This is the rotating shoulder of a floor-mounted robot, 1,000 a year. From the base axis and the base reducer's output face, in mm: that output has a 170 pilot and nine M10 threads on a 150 circle. A motor stands upright 102 left, its flange 50 up; a 112 gear on the axis meshes with its pinion, in oil, around a pressed-in 60 cable tube. The shoulder axis runs crosswise, 150 forward and 191 up. Its reducer case (202 pilot, 238 flange, sixteen M10 on 221) seats 71 right, and its motor's flange 15 right. Both motors have 110 pilots and four M8 on 145. A 66 wide stop block hangs underneath, 152 behind, on two M12 screws 44 apart. A splash cover closes the left side with four M6 screws, on a face 25 right. The post that stops the arm is pressed into a 16 hole, 48 behind and 98 right, and its 26 shoulder seats 26 up. Two cable brackets take two M4 screws each, 14 apart: one pair 40 forward, 22 left and 50 up, the other 77 behind, 67 right and 26 up. Peak torques are 1,960 N m at the base and 2,800 N m at the shoulder. The room is hot and wet.

Two drives at right angles, an oil room and two stops have to hold their places under 2,800 N m. One casting does that without joints. Its weight turns about the base axis only, so cast iron is chosen for stiffness. It is sand-cast with the shoulder drum up and a core for the gear room, machined from the base reducer's face, and painted.

A disc about 33 mm thick bolts to the base reducer. A 13 mm wall rises from it and carries the drum, 272 mm across, which takes the shoulder reducer on one side and its motor on the other.

The wall alone is soft out of its plane, so the skirt below the drum has a solid front, and a haunch joins disc and wall. They carry the 1,960 N m from drum to disc.

The gear room is bored to 116 mm for the 112 mm gear. The stop block sits in a milled pocket, so that a blow doesn't rest on its screws alone.

The model, in FreeCAD:

```python
"""Turret: x forward, y left, z up. The origin lies on the base axis, 334 below the base reducer's output face."""

import math
import FreeCAD as App
import Part
from FreeCAD import Vector


class Cut:
    """A machined feature; mouth: the angle of a bore's lead-in"""

    def __init__(self, name, kind, axis, start, end, d, points, mouth=45):
        self.name, self.kind, self.axis = name, kind, axis
        self.start, self.end, self.d = start, end, d
        self.points, self.mouth = points, mouth


class Bolts:
    """A set of screws: the level under their heads, and the tapped face"""

    def __init__(self, d, length, axis, head, face, points):
        self.d, self.length, self.axis = d, length, axis
        self.head, self.face, self.points = head, face, points


PITCH = {2.5: 0.45, 3: 0.5, 4: 0.7, 5: 0.8, 6: 1, 8: 1.25, 9: 0.5, 10: 1.5, 12: 1.75, 14: 1, 16: 2, 20: 1.5, 25: 1.5}
CLEARANCE = {2.5: 2.9, 3: 3.4, 4: 4.5, 5: 5.5, 6: 6.6, 8: 9, 10: 11, 12: 13.5}
HEAD = {2.5: 4.5, 3: 5.5, 4: 7, 5: 8.5, 6: 10, 8: 13, 10: 16, 12: 18}
DRAFT = 1.2
LEAD_IN = 0.4
O_RING_MOUTH = 30
MOUTHS = {45: LEAD_IN, O_RING_MOUTH: 1.2}  # how far a lead-in of each angle opens its bore
DRILL_POINT, JIG_DRILL_POINT, JIG_KINDS = 140, 118, ("pilot", "port", "gauge")
PILOT_PLAY = 0.12  # pilots over 100 across are milled, not bored


def polar(radius, angle, centre=(0, 0)):
    return centre[0] + radius * math.cos(math.radians(angle)), centre[1] + radius * math.sin(math.radians(angle))


def circle_of(count, d, centre=(0, 0), turn=0):
    """A bolt circle whose holes straddle the direction turn."""
    return [polar(d / 2, turn + (k + 0.5) * 360 / count, centre) for k in range(count)]


def grid(us, vs):
    return [(u, v) for u in us for v in vs]


def box(u0, u1, v0, v1, radius=0):
    return [(u0, v0, radius), (u1, v0, radius), (u1, v1, radius), (u0, v1, radius)]


def bearing_to(a, b):
    return math.degrees(math.atan2(b[1] - a[1], b[0] - a[0]))


def inset(corners, by):
    """The outline that lies so far inside a counter-clockwise one."""
    moved = []
    for a, b, c in zip(corners[-1:] + corners[:-1], corners, corners[1:] + corners[:1]):
        bend = (bearing_to(b, c) - bearing_to(a, b) + 180) % 360 - 180
        at = polar(by / math.cos(math.radians(bend / 2)), bearing_to(a, b) + 90 + bend / 2, b)
        moved.append((*at, max(b[2] - math.copysign(1, bend) * by, 0) if b[2] else 0))
    return moved


def way_of(start, end):
    return 1 if end > start else -1


def tapped(name, bolts, through=None):
    way, pitch = way_of(bolts.head, bolts.face), PITCH[bolts.d]
    end = bolts.head + way * bolts.length if through is None else through
    return Cut(name, "tap", bolts.axis, bolts.face, end + way * math.ceil(2 * pitch + 0.1), bolts.d, bolts.points)


def cleared(name, bolts, start, end):
    return Cut(name, "drill", bolts.axis, start, end + way_of(start, end), CLEARANCE[bolts.d], bolts.points)


def seated(name, bolts, start, d=None):
    return Cut(name, "spot", bolts.axis, start, bolts.head, d or HEAD[bolts.d] + 1, bolts.points)


def sealing_face(port):
    """The spot face under an oil plug's sealing ring."""
    return Cut(f"{port.name} seat", "spot", port.axis, port.start - 5 * way_of(port.start, port.end), port.start, 18, port.points)


def gauge(joint, axis, start, way, at):
    """One of a joint's two zero holes: a gauge with two pins enters both only while the joint stands at zero"""
    return Cut(f"{joint} zero hole", "gauge", axis, start, start + way * 6, 5, [at])


CENTRE = [(0, 0)]
J2_AT = (150, 525)
MOTOR_FLANGE, MOTOR_PILOT, MOTOR_CIRCLE = 12, 110, 145
J1_REDUCER_CARRIER = 170
J2_REDUCER_FLANGE, J2_REDUCER_CIRCLE, J2_REDUCER_BODY = 238, 221, 202
J2_REDUCER_FLANGE_FRONT, J2_REDUCER_FLANGE_BACK, J2_REDUCER_LENGTH = -32, -54, 88
BRACKET_T = 4.76
BRACKET_FOOT = 30
BRACKET_HOLES = [(23, -7), (23, 7)]


def foot_middle(axis, at, level, turn):
    return polar(BRACKET_FOOT / 2, turn, at)


def bracket_bolts(axis, at, level, turn):
    points = [polar(math.hypot(*p), turn + bearing_to((0, 0), p), at) for p in BRACKET_HOLES]
    return Bolts(4, 10, axis, level + BRACKET_T, level, points)


J1_FACE = 334
STOP_AT = (152, 0)
J1_MODULE, J1_WHEEL, J1_PINION = 2, 54, 48
J1_MOTOR_AT, DECK = (0, J1_MODULE * (J1_WHEEL + J1_PINION) / 2), 384
TURRET_PARTING = -25
TURRET_UNDER, DISC_TOP, DISC_R = 331, 364, 128
DISC_LUG = [(-40, 120, 0), (-150, 72, 30), (-171, 20, 30), (-173, TURRET_PARTING, 0), (-170, -52, 20), (-70, -106, 0)]
DISC_NOSE = [(90, -88, 0), (131, TURRET_PARTING, 0), (127, 28, 0), (60, 40, 0)]
DISC_SECTION = [(TURRET_PARTING, 325.2, 0), (135, 328.6, 0), (135, 360.5, 0), (TURRET_PARTING, DISC_TOP, 0), (-113, 362, 0), (-113, 327.2, 0)]
DOG_X = -STOP_AT[0]
DOG_HALF = 33
DOG_TOP = 335
DOG_BOLTS = Bolts(12, 40, "z", 360, DOG_TOP, grid((DOG_X,), (-22, 22)))
POST_AT, POST_SEAT = (-48, -98), 360  # the stop pin on the lower arm lands on the end of this post, 2 degrees behind J2's range
STOP_POST = (340, 16.04, POST_SEAT, 26, 456)  # level, diameter, level, diameter, level
DECK_BLOCK, DECK_END = box(-70, 70, 325.6, 391, 5), 171
DECK_BOWL, DECK_BOWL_AT = [(0, 320, 0), (92, 320, 0), (136, 374, 0), (136, 395, 0), (0, 395, 0)], (0, 60)
GEAR_HUMP, GEAR_HUMP_END = box(-68, 68, 340, 390, 14), -64
WALL = [(-103, 345, 0), (190, 345, 0), (248, 384, 30), (248, 625, 30), (-83, 625, 26), (-83, 560, 20), (-103, 512, 20)]
WALL_T = 13
DRUM_R, DRUM_END = 136, -110
SKIRT = [(30, 327, 0), (170, 327, 10), (262, 450, 0), (30, 470, 0)]
SKIRT_POCKET = [(46, DISC_TOP, 10), (116, DISC_TOP, 14), (116, 430, 10), (46, 446, 10)]
HAUNCH_ROWS = [(TURRET_PARTING, 327, 379, 168, 34), (-18, 327.5, 368, 141, 14), (-3, 328, 362, 128, 3)]  # level, bottom, top, front, corner radius
HAUNCH = [(y, [(60, low, 0), (front, low, 0), (front, top, radius), (60, top, 0)]) for y, low, top, front, radius in HAUNCH_ROWS]
WINDOW = box(-60, 10, 392, 500, 20)
GEAR_ROOM = [(0, 312, 0), (54, 312, 0), (54, 366, 4), (23, 366, 0), (23, 400, 0), (0, 400, 0)]  # as cored
COVER_EARS = [(100, 634), (257, 500), (-92, 430), (-92, 496)]
J2_FACE, J2_MOTOR_Y = -125, -15
J2_SEAT, J2_FLOOR = J2_FACE - J2_REDUCER_FLANGE_BACK, J2_FACE + J2_REDUCER_LENGTH + 2
J1_CARRIER_BOLTS = Bolts(10, 40, "z", 358, J1_FACE, [polar(75, middle + step) for middle in (18, 162, 257) for step in (-15, 0, 15)])
J1_MOTOR_BOLTS = Bolts(8, 25, "z", DECK + MOTOR_FLANGE, DECK, circle_of(4, MOTOR_CIRCLE, J1_MOTOR_AT))
J2_CASE_BOLTS = Bolts(10, 40, "y", J2_FACE - J2_REDUCER_FLANGE_FRONT, J2_SEAT, circle_of(16, J2_REDUCER_CIRCLE, J2_AT))
J2_MOTOR_BOLTS = Bolts(8, 22, "y", J2_MOTOR_Y + MOTOR_FLANGE, J2_MOTOR_Y, circle_of(4, MOTOR_CIRCLE, J2_AT))
TURRET_COVER_BOLTS = Bolts(6, 16, "y", TURRET_PARTING + 7, TURRET_PARTING, COVER_EARS)
DECK_BRACKET, DISC_BRACKET = ("z", (17, 22), DECK, 0), ("z", (-55, -75), 360, 160)
TURRET_PORTS = [Cut("grease inlet", "port", "x", J2_AT[0] + DRUM_R, J2_AT[0] + 98, 6, [(J2_FLOOR - 1, J2_AT[1])]),
                Cut("grease vent", "port", "z", J2_AT[1] + DRUM_R - 1, J2_AT[1] + 96, 6, [(J2_AT[0] + 16, J2_FLOOR - 1)])]
J1_FILLER = Cut("oil filler", "port", "y", DECK_END - 2, DECK_END - 15, 6, [(0, 372)])
J1_LEVEL = Cut("oil level", "port", "x", -64, -38, 6, [(138, 351)])  # J1 is filled until oil shows here, at the spur gears' lower edge
TURRET_CLAMPING = [Cut("disc clamp holes", "pilot", "z", 366, 320, 6.6, [(-110, 50), (112, 24), (-120, -62), (-20, -98)]),
                   Cut("wall clamp holes", "pilot", "y", TURRET_PARTING, -46, 6.6, [(-62, 600), (0, 600), (-74, 500), (84, 392)])]
TURRET_CUTS = [
    Cut("underside", "face", "z", 325, TURRET_UNDER, 0, box(-176, 180, -116, 174)),
    Cut("carrier pilot", "bore", "z", TURRET_UNDER, J1_FACE, J1_REDUCER_CARRIER + PILOT_PLAY, CENTRE),
    Cut("gear room", "bore", "z", J1_FACE, 370, 116, CENTRE),
    Cut("tube seat", "seat", "z", 370, 380, 60, CENTRE),
    Cut("cable way", "bore", "z", 380, 393, 54, CENTRE),
    cleared("carrier screws", J1_CARRIER_BOLTS, J1_FACE, J1_CARRIER_BOLTS.head),
    Cut("dog seat", "pocket", "z", TURRET_UNDER, DOG_TOP, 0, box(DOG_X - 32, DOG_X + 21, -DOG_HALF - 0.1, DOG_HALF + 0.1, 7)),
    Cut("oil level seat", "pocket", "z", TURRET_UNDER, 361, 0, box(J1_LEVEL.start - 22, J1_LEVEL.start, 118, 158, 10)),
    cleared("dog screws", DOG_BOLTS, DOG_TOP, DOG_BOLTS.head),
    Cut("J1 motor seat", "pocket", "z", 393, DECK, 0, box(-75, 75, 0, 182, 10)),
    Cut("J1 motor pilot", "bore", "z", DECK, 341, MOTOR_PILOT, [J1_MOTOR_AT]),
    seated("carrier screw seats", J1_CARRIER_BOLTS, 393, 18),
    Cut("bracket seat", "spot", "z", 393, DISC_BRACKET[2], 44, [foot_middle(*DISC_BRACKET)]),
    seated("dog screw seats", DOG_BOLTS, DISC_TOP + 1),
    Cut("stop post face", "spot", "z", DISC_TOP + 1, POST_SEAT, 28, [POST_AT]),
    Cut("stop post seat", "ream", "z", POST_SEAT, STOP_POST[0] - 1, 16, [POST_AT]),
    tapped("J1 motor screws", J1_MOTOR_BOLTS),
    tapped("deck bracket screws", bracket_bolts(*DECK_BRACKET)),
    tapped("disc bracket screws", bracket_bolts(*DISC_BRACKET)),
    Cut("drum rim", "face", "y", DRUM_END - 4, DRUM_END, 0, box(-70, 288, 324, 664)),
    Cut("reducer seat", "bore", "y", DRUM_END, J2_SEAT, J2_REDUCER_FLANGE + 4, [J2_AT]),
    Cut("reducer pilot", "bore", "y", J2_SEAT, J2_FLOOR, J2_REDUCER_BODY + PILOT_PLAY, [J2_AT], O_RING_MOUTH),
    tapped("reducer screws", J2_CASE_BOLTS),
    Cut("J2 motor seat", "pocket", "y", J2_MOTOR_Y + 4, J2_MOTOR_Y, 0, box(74, 226, 449, 601, 10)),
    Cut("J2 motor pilot", "bore", "y", J2_MOTOR_Y, J2_FLOOR - 1, MOTOR_PILOT, [J2_AT]),
    tapped("J2 motor screws", J2_MOTOR_BOLTS),
    tapped("cover screws", TURRET_COVER_BOLTS, TURRET_PARTING - WALL_T),
    *TURRET_PORTS,
    sealing_face(J1_FILLER),
    J1_FILLER,
    J1_LEVEL,
    gauge("J1", "x", 129.5, -1, (0, 340)),
    gauge("J2", "x", J2_AT[0] + DRUM_R - 1.5, -1, (-103, J2_AT[1])),
    *TURRET_CLAMPING,
]


def spot(axis, u, v, level):
    return Vector(*{"x": (level, u, v), "y": (u, level, v), "z": (u, v, level)}[axis])


def along(axis, at=(0, 0), level=0, way=1):
    """Places a piece with its z along an axis."""
    x, z = spot(axis, 0, -1, 0), spot(axis, 0, 0, way)
    return App.Placement(spot(axis, *at, level), App.Rotation(x, z.cross(x), z, "ZXY")).toMatrix()


def outline(corners, axis, level):
    """A wire through corners (u, v, radius)."""
    points = [spot(axis, u, v, level) for u, v, _ in corners]
    turns = []
    for before, at, after, corner in zip(points[-1:] + points[:-1], points, points[1:] + points[:1], corners):
        radius = corner[2]
        if not radius:
            turns.append([at])
            continue
        back, on = (before - at).normalize(), (after - at).normalize()
        half = back.getAngle(on) / 2
        reach = radius / math.tan(half)
        middle = at + (back + on).normalize() * (radius / math.sin(half) - radius)
        turns.append([at + back * reach, middle, at + on * reach])
    edges = []
    for turn, following in zip(turns, turns[1:] + turns[:1]):
        if len(turn) == 3:
            edges.append(Part.Arc(*turn).toShape())
        edges.append(Part.makeLine(turn[-1], following[0]))
    return Part.Wire(edges)


def prism(axis, corners, start, end, draft=0, edge=0):
    """An outline drawn from start to end; it narrows by the draft, and its far edge may be rounded."""
    near = outline(corners, axis, start)
    if not draft:
        return Part.Face(near).extrude(spot(axis, 0, 0, end - start))
    far = outline(inset(corners, abs(end - start) * math.tan(math.radians(draft))), axis, end)
    solid = Part.makeLoft([near, far], True, True)
    if edge:
        way = spot(axis, 0, 0, 1)
        rim = [e for e in solid.Edges if all(abs(v.Point.dot(way) - end) < 0.01 for v in e.Vertexes)]
        solid = solid.makeFillet(edge, rim)
    return solid


def revolved(corners, axis="z", at=(0, 0)):
    """A round solid from corners (radius, level, corner radius)."""
    solid = Part.Face(outline(corners, "y", 0)).revolve(Vector(0, 0, 0), Vector(0, 0, 1), 360)
    return solid.transformed(along(axis, at))


def boss(axis, at, d, start, end, draft=0, edge=0):
    top = d / 2 - abs(end - start) * math.tan(math.radians(draft))
    return revolved([(0, start, 0), (d / 2, start, 0), (top, end, edge), (0, end, 0)], axis, at)


def drilled_depth(cut):
    """Diameter and depth of the drilled hole under a thread or a reamed hole."""
    depth = abs(cut.end - cut.start)
    if cut.kind in ("ream", "gauge"):
        return round(cut.d - (0.2 if cut.d < 13 else 0.5), 1), depth + (cut.kind == "ream")
    if cut.kind in ("drill", "pilot"):
        return cut.d, depth
    return round(cut.d - PITCH[cut.d] + 0.01, 1), depth + (0 if cut.kind == "port" else 2 * PITCH[cut.d])


def thread_depth(cut):
    depth = abs(cut.end - cut.start)
    return min(depth - 2, 14) if cut.kind == "port" else depth


def hole(cut):
    """One hole of a round feature, from its mouth at z = 0 along +z."""
    r, depth = cut.d / 2, thread_depth(cut)
    if cut.kind in ("bore", "seat"):
        side = [(r + MOUTHS[cut.mouth], 0), (r, MOUTHS[cut.mouth] / math.tan(math.radians(cut.mouth))), (r, depth), (0, depth)]
    elif cut.kind == "spot":
        side = [(r, 0), (r, depth), (0, depth)]
    else:
        core, deep = drilled_depth(cut)
        side = [(r, 0), (r, depth), (core / 2, depth)][: 1 if core == cut.d else 3]
        side += [(core / 2, deep), (0, deep + core / 2 / math.tan(math.radians((JIG_DRILL_POINT if cut.kind in JIG_KINDS else DRILL_POINT) / 2)))]
    return revolved([(0, 0, 0)] + [(*point, 0) for point in dict.fromkeys(side)])


def machine(body, cuts):
    """Takes the features out of the part."""
    holes = []
    for cut in cuts:
        if cut.kind in ("face", "pocket"):
            body = body.cut(prism(cut.axis, cut.points, cut.start, cut.end))
        else:
            one = hole(cut)
            way = way_of(cut.start, cut.end)
            holes += [one.transformed(along(cut.axis, at, cut.start, way)) for at in cut.points]
    return body.cut(holes)


def turret_body():
    y = TURRET_PARTING
    deck = prism("y", DECK_BLOCK, y, DECK_END, DRAFT, 3)
    deck = deck.common(revolved(DECK_BOWL, "z", DECK_BOWL_AT))
    skirt = prism("y", SKIRT, y, DRUM_END + 2, DRAFT)
    skirt = skirt.cut(prism("y", SKIRT_POCKET, DRUM_END + 2, y - WALL_T - 4, DRAFT, 4))

    body = boss("z", (0, 0), 2 * DISC_R, 315, 370)
    body = body.fuse(prism("z", DISC_LUG, 315, 370))
    body = body.fuse(prism("z", DISC_NOSE, 315, 370)).removeSplitter()
    body = body.common(prism("x", DISC_SECTION, -200, 200))
    for piece in (
        deck,
        prism("y", GEAR_HUMP, y, GEAR_HUMP_END, DRAFT, 6),
        prism("y", WALL, y, y - WALL_T, DRAFT),
        boss("y", J2_AT, 2 * DRUM_R, y, DRUM_END - 3, DRAFT),
        skirt,
        Part.makeLoft([outline(corners, "y", level) for level, corners in HAUNCH], True, True),
        prism("y", box(82, 218, 457, 593, 14), y, J2_MOTOR_Y + 3, DRAFT),
    ):
        body = body.fuse(piece)
    body = body.removeSplitter()
    well = [(0, -114, 0), (118, -114, 0), (117, J2_SEAT - 3, 3), (98, J2_SEAT - 3, 0), (97, J2_FLOOR - 3, 3), (0, J2_FLOOR - 3, 0)]
    body = body.cut(revolved(well, "y", J2_AT))
    return body.cut(prism("y", WINDOW, y - WALL_T, y, 3))


def turret_room():
    return revolved(GEAR_ROOM).fuse(boss("z", J1_MOTOR_AT, MOTOR_PILOT - 7, 400, 345, 0, 4))


turret = turret_body().cut(turret_room())
turret = machine(turret, TURRET_CUTS)

result = turret.removeSplitter()
Part.show(result)
```
